- Upright rail in an incubator chamber, from which shelf runners hang without tools. Each wall has a front and a rear rail; one design must serve all four places.
- Datum: the chamber wall and the rail's upright centre line. The runner's back lies 10 mm off the wall, and its hooks reach 8 mm behind that.
- Rear hook: a T of 1.5 mm sheet, neck 15.5 mm high, head 23 mm. It enters on the centre line, then slides 4 mm back and must neither rise nor leave.
- Front hook: 1.5 mm thick, neck 8 mm high. It enters 4 mm ahead of the centre line, slides back to it and drops, which locks the runner.
- Shelf heights: 430 to about 1580 mm above the floor, in steps of 50 mm or less.
- Worst load: a drawn shelf puts 50 x 344 / 290 = 59 N on one front hook.
- 3 to 70 °C, condensation, 70% ethanol.
- 1,600 a year.

Hooks need free space behind a slotted face, so the rail is a hat section: 20 mm wide, 10 mm high, with two 12 mm flanges for spot welding to the wall. The 10 mm height leaves 2 mm between the hook tips and the wall.

Each opening is a cross. The upright part, 4 x 24 mm, lets the 23 mm T through. The wide part, 11 x 16 mm, lets its neck slide 4 mm sideways, where the head is caught above and below. The front hook drops into the lower end of the upright part and can't slide back out. Because the cross is symmetrical, the same rail works front and rear, left and right.

There are 28 openings at 42.5 mm pitch, inside the 50 mm asked, with 18.5 mm of metal between them. The sheet is 1 mm 304 stainless, for water and ethanol; the hook presses on it with 59 / (1.5 x 1) = 39 MPa. The laser cuts all the openings in the flat blank before bending.

The part in CadQuery (millimetres):

```python
"""Rail."""

import cadquery as cq

GAUGE = 1
PLATE = 4
RAIL_D = 10
RAIL_LOW = 385
RAIL_TOP = 1630
SLOT_PITCH, SLOT_H, SLOTS, HOOK_Z, NOTCH, SHIFT = 42.5, 16, 28, 12, 4, 4
SHELF_Z = [430 + 8 * k * SLOT_PITCH for k in range(4)]
ROD = 8

BEND = 2 * GAUGE  # outside radius of the bends; the inside radius is GAUGE

slots = [(0, SHELF_Z[0] - ROD / 2 + HOOK_Z + SLOT_H / 2 + k * SLOT_PITCH) for k in range(SLOTS)]

# hat section: two flanges at the back, the slotted web at the front
rail = (
    cq.Workplane("XY", origin=(0, 0, RAIL_LOW))
    .moveTo(GAUGE, -22)
    .vLineTo(-10 - GAUGE)
    .tangentArcPoint((GAUGE, GAUGE))
    .hLineTo(RAIL_D - BEND)
    .tangentArcPoint((BEND, BEND))
    .vLineTo(10 - BEND)
    .tangentArcPoint((-BEND, BEND))
    .hLineTo(BEND)
    .tangentArcPoint((-GAUGE, GAUGE))
    .vLineTo(22)
    .hLineTo(0)
    .vLineTo(10 + GAUGE)
    .tangentArcPoint((BEND, -BEND))
    .hLineTo(RAIL_D - BEND)
    .tangentArcPoint((GAUGE, -GAUGE))
    .vLineTo(-10 + BEND)
    .tangentArcPoint((-GAUGE, -GAUGE))
    .hLineTo(BEND)
    .tangentArcPoint((-BEND, -BEND))
    .vLineTo(-22)
    .close()
    .extrude(RAIL_TOP - RAIL_LOW)
)

web = cq.Workplane("YZ", origin=(RAIL_D - PLATE, 0, 0)).pushPoints(slots)
hooks = web.rect(3 + 2 * SHIFT, SLOT_H).extrude(2 * PLATE).edges("|X").fillet(0.5)
keyways = web.rect(NOTCH, SLOT_H + 2 * NOTCH).extrude(2 * PLATE)  # keyway

result = rail.cut(hooks).cut(keyways)
```
